Background: a boat's charging socket sits on its open deck, and rain and spray must stay out of it between charges.

The socket, measured from the underside of its flange:

- the flange is 16 mm across and its top is 2 mm up;
- the bore is 6.3 mm across;
- a contact pin in the bore ends 2.6 mm below the datum and must not be pushed.

The cap is pulled off and pushed on by wet, cold fingers at every charge, and must not fall off when the boat is carried. It lies in sun and fresh water all season. The deck around it is clear. One goes on each boat, 2,000 a year.

I seal the socket twice, with a stem in the bore and a skirt round the flange, in one piece of EPDM. The rubber stands sun and water and stretches enough to hold itself on.

The stem is 6.6 mm across in a 6.3 mm bore. It tapers to 5.6 mm at the tip, so it finds the hole. With the cap's roof on the flange, the tip ends 1.5 mm below the datum, 1.1 mm short of the contact pin. It needs that room. Rubber keeps its volume, so the 2.5 mm of full-width stem, squeezed from 6.6 to 6.3 mm, grows by 2.5 × ((6.6 / 6.3)² − 1) = 0.24 mm, and the tip stays over 0.8 mm short of the pin. A stem 1 mm longer would clear the pin by 0.1 mm before it is squeezed, then grow by 0.3 mm and push the pin by about 0.2 mm. Moulded rubber varies too, so the first caps must be tried in the socket.

The skirt is 15.8 mm inside on the 16 mm flange, so it grips lightly. It stops 0.5 mm above the flange's underside and can't be held up by the deck.

Outside, the cap is 19.4 mm across at the rim, wide enough for cold fingers, with its top edge rounded to 1.8 mm. It is pressed from a weighed charge in a mould parted at the rim.

CAD program (CadQuery, mm):

```python
"""Socket cap. Rubber cap with a stem that plugs the charging socket.

z = 0 is the skirt's rim, 0.5 mm above the underside of the socket's flange; z points up.
"""

import cadquery as cq

# The stem grows longer when squeezed in the bore, and its tip must stay clear of the contact pin
cap = (
    cq.Workplane("XZ")
    .polyline([(7.9, 0), (9.7, 0), (9.5, 4.2), (0, 4.2), (0, -2), (2.8, -2), (3.3, -1), (3.3, 1.5), (7.85, 1.5)])
    .close()
    .revolve(360, (0, 0, 0), (0, 1, 0))
    .faces(">Z")
    .edges("%CIRCLE")
    .fillet(1.8)
)

result = cap
```
